Four rubber columns carry the circling tray of a mixer. Each needs a lower end that anchors it in the machine's steel base.

- Datum: the base's top face. The base is 12 mm thick with an M8 x 1.25 through thread; nothing may stick out below.
- The rubber column, 24 mm in diameter, begins 8 mm above the datum and is moulded onto this end. It must not peel or turn on it.
- The column's top is pushed round a circle of 1.8 mm radius up to 40 times a second, and the end sees up to 20 N up or down.
- The finished column is screwed in from above, by a tool that must not grip the rubber.
- 4,000 a year.

Tightening without touching the rubber calls for flats below it. The body is therefore a hexagon, 17 mm across flats and 8 mm high, which fills the space between base and rubber. Its corners, 19.6 mm across, stay within the 24 mm column.

Hexagon bar of 6061 aluminium gives the flats for nothing; a lathe turns both ends. The loads are only tens of newtons, so aluminium is strong enough.

Upward, a spigot 12 mm across and 6 long reaches into the rubber. It adds bonding area and takes side load, and its knurl resists turning. A 1 mm chamfer spares the rubber a sharp edge.

Downward, the M8 stud is 11 mm long and ends 1 mm inside the base. Behind the thread, a 6.4 mm relief, 2.5 mm wide, lets the hexagon seat flat on the plate.

The part in CadQuery (millimetres):

```python
"""Spacer foot. Z = 0 is the hexagon's top, where the rubber begins, 8 mm above the base's top face."""

import math

import cadquery as cq

SPACER_HEX = 17
SPACER_FLANGE = 8
SPACER_STUD_L = 11
SPIGOT_D, SPIGOT_L = 12, 6  # knurled, and bonded into the rubber
RELIEF_D, RELIEF_W = 6.4, 2.5  # behind the M8 thread


def make_spigot():
    return (
        cq.Workplane("XY")
        .circle(SPIGOT_D / 2)
        .extrude(SPIGOT_L)
        .faces(">Z")
        .edges()
        .chamfer(1)
    )


foot = (
    cq.Workplane("XY")
    .polygon(6, SPACER_HEX / math.cos(math.pi / 6))
    .extrude(-SPACER_FLANGE)
    .union(make_spigot())
    .faces("<Z")
    .workplane()
    .circle(RELIEF_D / 2)
    .extrude(RELIEF_W)
    .faces("<Z")
    .workplane()
    .circle(4)
    .extrude(SPACER_STUD_L - RELIEF_W)
    .faces("<Z")
    .edges()
    .chamfer(1)
)

result = foot
```
